We need the post that keeps two horizontal beams apart in a frame over a water channel. The beams are 45 mm square slotted profile (slot 10, M8 slot nuts), and their facing sides are 260 mm apart. Take mid-height as datum. At each end a corner bracket sits on one side of the post, with its M8 screw 24 mm from the beam. Some posts carry a bearing support on the front, held by M8 screws at 56 mm above and below the datum. It pushes sideways with up to 1,600 N, 46 mm in front of the post's face. The end posts take an M8 screw on their outer side, 110 mm above the datum. One post must serve in all six places. Front and back lie flush with the beams. The air is damp. We need 30 a year.

Every neighbour wants an M8 screw on some side at some height, so I use the beams' own 45 mm profile. Its slots take a nut anywhere on four sides, and the post needs no drilling. It is 6063-T6, sawn to 260 mm and anodised against the damp. All six are cut against one stop, because their equal length is what keeps the beams parallel.

Strength is ample. The four corners and lips alone give a section modulus of about 5,900 mm³. With 1,600 N at mid-height and pinned ends the moment is 1,600 × 260 / 4 = 104,000 N mm, or 18 MPa. The same push acts 68.5 mm from the post's axis and twists it with 110 N m. The end joints have to hold that by friction, so I would test them at full thrust.

CAD program (build123d, mm):

```python
"""Upright."""

import functools
from build123d import *

PROFILE, SLOT, LIP, CORE = 45, 10.2, 4.5, 8.5
HALF = PROFILE / 2
UPRIGHT_L = 260


def outline(corners):
    """A polygon; a third number rounds that corner."""
    with BuildSketch() as sketch:
        with BuildLine():
            Polyline(*[c[:2] for c in corners], close=True)
        make_face()
        for x, y, radius in (c for c in corners if len(c) > 2):
            fillet(sketch.vertices().sort_by_distance((x, y, 0))[0], radius)
    face = sketch.face()
    return face if face.normal_at().Z > 0 else -face


def rounded(length, width, radius):
    return outline([(x * length / 2, y * width / 2, radius) for x, y in ((-1, -1), (1, -1), (1, 1), (-1, 1))])


@functools.cache
def profile_section():
    half_slot = [(SLOT / 2, HALF + 1), (SLOT / 2, HALF - LIP), (10, HALF - LIP), (10, 11.7), (5.8, 7.5)]
    slot, void = outline(half_slot + [(-x, y) for x, y in half_slot[::-1]]), Pos(16.2, 16.2) * rounded(8.6, 8.6, 1.5)
    with BuildSketch() as sketch:
        RectangleRounded(PROFILE, PROFILE, 3)
        Circle(CORE / 2, mode=Mode.SUBTRACT)
        with PolarLocations(0, 4):
            add([slot, void], mode=Mode.SUBTRACT)
    return sketch.face()


with BuildPart() as part:
    extrude(profile_section(), UPRIGHT_L / 2, both=True)

result = part.part
```
